This cover closes the foot of a robot's mast and gives its lidar an open window on the world. Heights are from the floor; y is measured rearward from the drive axle.

- Below: a flat hood at 720 mm. Leave 2 mm, for a foam strip stuck under your part.
- Above: a ring plate whose underside is at 910 mm, with screw holes 135 mm to each side at y = -107 and -7. Its edge lies 3.3 mm inside the camera band's outline, and your part's top edge passes round it. A camera band starts at 913 mm: 290 mm wide, 316 long, corner radius 90, centred at y = -57.
- Lidar: 109 mm diameter at y = -166, from 762 to 843 mm high, window from 784 to 824. It needs at least 250 degrees of free view, centred ahead.
- Mast tube: 76.2 mm diameter at y = -54.

Lidar and tube already stand when the cover is lowered over them. The band and the covers above it, about 3 kg, stand on your part's top edge, and a foam seal presses them down. Disinfectant mist; 50 a year.

The shape is a hollow column with a deep notch, an eave and a raised floor. Formed sheet could not make the notch in one piece, and 50 a year would not pay for a mould with slides. It is printed in PA12 with 3 mm walls, filled and painted.

The back of the notch is a V at about 45 degrees, which wraps round the mast tube. It leaves the side of the column 145 mm out and 179 mm behind the lidar's centre. That frees 90 + 51 degrees on each side, or 282 in all. The roof at 862 mm clears the lidar by 19 mm.

The cover is lowered over the standing lidar, so the floor has a 111 mm hole, 1 mm clear all round. The floor's outer 28 mm rise from 744 to 760 mm, so liquid there runs outward. Round the hole the floor is flat, and the lidar's lower edge hangs 2 mm above the gap: left open, it would let disinfectant that runs down the lidar drip through onto the electronics in the body. A ring of closed-cell EPDM foam, 4 mm thick, 8 high and 105 inside, closes it. Once the cover is on, the ring is stretched over the lidar and pushed down onto the floor, at the back with a thin strip of plastic, as the wall there is only 5.5 mm from the lidar. It ends at 768 mm, 16 below the window.

The eave slopes back to the camera band's outline between 886 and 904 mm. Four bosses take self-tapping screws, which hang this cover, and those that stand on it, from the ring plate.

CAD program (CadQuery, mm):

```python
"""Lidar bay."""

import math
import cadquery as cq


def four(a, b, x=0, y=0):
    """The corners of a rectangle, a and b to each side of its middle."""
    return [(x + i * a, y + j * b) for i in (1, -1) for j in (-1, 1)]


COWL_Z = 720
PRINT_WALL = 3
BAND = (290, 316)
BAND_R = 90
BAND_Y = -57
BAND_Z = (913, 1018)
BAY_FRONT, BAY_Z, BAY_MOUND, BAY_EAVE = -252, (744, 862), (760, 28), (886, 904)
BAY_GAP = 2  # the mast's covers hang clear of the hood
BAY_WALL = [(25, -106), (160, 28)]  # half of the V behind the lidar
LIDAR_Y = -166
LIDAR_D = 109
RING_Z = 910


def mirrored(half):
    """A whole outline from its left half."""
    return [*half, *[(-x, y) for x, y in reversed(half)]]


def slab(z, width, front, back, radius):
    """A rounded rectangle, centred in x, from front to back."""
    x = width / 2
    return (
        cq.Workplane("XY", origin=(0, 0, z))
        .moveTo(x, front + radius)
        .lineTo(x, back - radius)
        .tangentArcPoint((x - radius, back), relative=False)
        .lineTo(radius - x, back)
        .tangentArcPoint((-x, back - radius), relative=False)
        .lineTo(-x, front + radius)
        .tangentArcPoint((radius - x, front), relative=False)
        .lineTo(x - radius, front)
        .tangentArcPoint((x, front + radius), relative=False)
        .close()
    )


BAND_FRONT, BAND_BACK = BAND_Y - BAND[1] / 2, BAND_Y + BAND[1] / 2
BAY_BOSSES = four(135, 50, 0, BAND_Y)


def band_outline(z, inset=0, front=BAND_FRONT):
    return slab(z, BAND[0] - 2 * inset, front + inset, BAND_BACK - inset, BAND_R - inset)


def ruled_loft(lower, upper):
    """A solid with straight sides between two outlines."""
    return cq.Workplane(obj=cq.Solid.makeLoft([lower.val(), upper.val()], True))


def bay_form(inset):
    """Foot, column and eave as one solid, with the lidar's bay cut from it."""
    (x0, y0), (x1, y1) = BAY_WALL
    shift = inset * math.hypot(1, (y1 - y0) / (x1 - x0))
    floor, roof = BAY_Z[0] - inset, BAY_Z[1] + inset
    mound = ruled_loft(
        band_outline(floor, inset + 1.5, BAY_FRONT),
        band_outline(BAY_MOUND[0] - inset, inset / 2 + BAY_MOUND[1], BAY_FRONT),
    )
    bay = (
        cq.Workplane("XY", origin=(0, 0, floor))
        .polyline(mirrored([(x0 + inset - shift, y0 + inset), (x1, y1 + shift), (x1, BAY_FRONT - 20)]))
        .close()
        .extrude(roof - floor)
        .edges("|Z")
        .filter(lambda e: abs(e.Center().y - (y0 + inset)) < 0.1)
        .fillet(30)
        .cut(mound)
    )

    foot = COWL_Z + BAY_GAP - inset
    column = band_outline(foot, inset, BAY_FRONT).extrude(BAY_EAVE[0] - inset - foot)
    eave = ruled_loft(
        band_outline(BAY_EAVE[0] - inset, inset, BAY_FRONT),
        band_outline(BAY_EAVE[1] - inset, inset),
    )
    top = band_outline(BAY_EAVE[1] - inset, inset).extrude(BAND_Z[0] - BAY_EAVE[1] + 2 * inset)
    return column.union(eave).union(top).cut(bay)


bay = bay_form(0).cut(bay_form(PRINT_WALL))

# a foam ring, stretched over the lidar, closes the gap
lidar_hole = (
    cq.Workplane("XY", origin=(0, LIDAR_Y, BAY_MOUND[0] + 1))
    .circle((LIDAR_D + 2) / 2)
    .extrude(-12)
)
bosses = (
    cq.Workplane("XY", origin=(0, 0, RING_Z))
    .pushPoints(BAY_BOSSES)
    .circle(8)
    .extrude(-(RING_Z - BAY_Z[1] - 1))
)
screw_holes = (
    cq.Workplane("XY", origin=(0, 0, RING_Z))
    .pushPoints(BAY_BOSSES)
    .circle(3.3 / 2)
    .extrude(-14)
)

result = bay.cut(lidar_hole).union(bosses).cut(screw_holes)
```
